- This pivot joins two toggle links to the cradle of a circuit breaker. The links must move as one and stay on; the cradle turns freely between them.
- Datum: the cradle's middle plane.
- Cradle: 2 mm thick, hole 3.1 mm.
- Links: one each side, 1.5 mm thick, inner faces 1.1 mm from the datum, holes 2.3 mm.
- Two coil springs sweep past the ends of the pin. Their nearest surfaces are 3.8 mm from the datum on each side.
- Load: 190 N from the links into the cradle, for 10,000 operations.
- Greased, indoors, -5 to 40 °C.
- 100,000 a year.

A shouldered pin does both jobs: its middle is the bearing and its ends hold the links. The middle is 3 mm in diameter and 2.2 mm long. Its shoulders keep the links 0.1 mm clear of the cradle on each side, so riveting cannot clamp the joint.

The ends are 2.2 mm in diameter and pass through the 1.5 mm links. Each carries half the load: 95/3.8 = 25 MPa in shear. The bearing pressure in the cradle is 190/(3 × 2) = 32 MPa. Neither needs a hardened pin.

C10C is soft enough to be cold headed, and then to have its ends spun over once the links are on. Each head is 3.3 mm across and 0.5 mm high. It ends 3.1 mm from the middle plane, which leaves 0.7 mm to the springs.

The part in build123d (millimetres):

```python
"""Upper pin."""

from build123d import *

DRAFT, PLAY = 0.5, 0.1
PIN_D = 3
PIN_TAIL = 2.2
HEAD_H = 0.5
CRADLE_T = 2
UPPER_T = 1.5
UPPER_X = CRADLE_T / 2 + PLAY


def block(spots, w, l, z0, z1, mode=Mode.ADD, r=0, draft=DRAFT):
    """Drafted pads or pockets, w by l at z0 and narrower at z1; round where l is None."""
    with BuildSketch(*[Plane((x, y, z0), (1, 0, 0), (0, 0, z1 - z0)) for x, y in spots]) as plan:
        Circle(w / 2) if l is None else RectangleRounded(w, l, r) if r else Rectangle(w, l)
    extrude(plan.sketch.faces(), abs(z1 - z0), taper=draft, mode=mode)


def post(spots, d, z0, z1, mode=Mode.ADD, draft=DRAFT):
    block(spots, d, None, z0, z1, mode, draft=draft)


def stepped(z, *steps):
    """A round piece from z upward, in steps (diameter, length)."""
    with BuildPart() as piece:
        for d, length in steps:
            post([(0, 0)], d, z, z + length, draft=0)
            z += length
    return piece.part


def spun(d, grip, blank):
    """Steps of a pin's tail through a plate, with its head spun over or still standing."""
    return [(d, grip + HEAD_H * 1.5 ** 2)] if blank else [(d, grip), (1.5 * d, HEAD_H)]


blank = False
d = PIN_D
half = UPPER_X
tail = spun(PIN_TAIL, UPPER_T, blank)

result = stepped(-half - sum(length for _, length in tail), *tail[::-1], (d, 2 * half), *tail)
```
